- Soft bed for the steel sleeve that guides a brake pin in a robot joint. It softens the blow when the pin stops a spinning rotor.
- Sleeve: 6 mm across and 24 mm long, with a 9.8 mm foot, 1.5 mm high, standing at z = 0.
- Housing: a blind bore 10 mm across, from z = 0 to its mouth at z = 24. The sleeve goes in foot first, together with the cushion.
- The pin's 9 mm head rests on the sleeve's upper end, at z = 24, and must not touch the cushion.
- The blow is estimated at 1,000 N sideways, just above the mouth. The head should give by 1 to 2 mm and spring back.
- The cushion must hold the sleeve in the bore without other fixing.
- Contact with grease.
- 6,000 a year.

Rubber changes shape but hardly changes volume, so a cushion that filled the whole space would be nearly rigid. I make it a band 12 mm long, from z = 10 to 22. It fills about 60% of the room round the sleeve and can bulge into the rest. It sits high, near the blow, yet ends 2 mm below the pin's head.

The outside is 10.4 mm across for a 10 mm bore. That squeeze of 0.2 mm on a 2.2 mm wall holds sleeve and cushion in place. A 0.8 mm chamfer on the lower edge leads it in.

NBR stands the grease. At 85 Shore A I estimate 700 N/mm at the head, so 1,000 N moves it by about 1.4 mm; this is to be tested. The band is pressed and cured round the sleeve itself, which is first cleaned and coated with a bonding agent. This bonds the two and saves an assembly step.

The model, in CadQuery:

```python
"""Brake cushion. 85 Shore A, bonded to the sleeve, which rocks on its foot: at 700 N/mm, the pin's head gives about 1.4 under a blow of 1,000 N."""

import cadquery as cq

SLEEVE_D = 6
CUSHION_D = 10
CUSHION_AT, CUSHION_LENGTH, CUSHION_SQUEEZE = 10, 12, 0.2  # the rubber fills 60% of its room and ends 2 under the pin's head


cushion = (
    cq.Workplane("XY", origin=(0, 0, CUSHION_AT))
    .circle(CUSHION_D / 2 + CUSHION_SQUEEZE)
    .extrude(CUSHION_LENGTH)
    .faces("<Z")
    .edges()
    .chamfer(0.8)
    .faces(">Z")
    .workplane()
    .hole(SLEEVE_D)
)

result = cushion
```
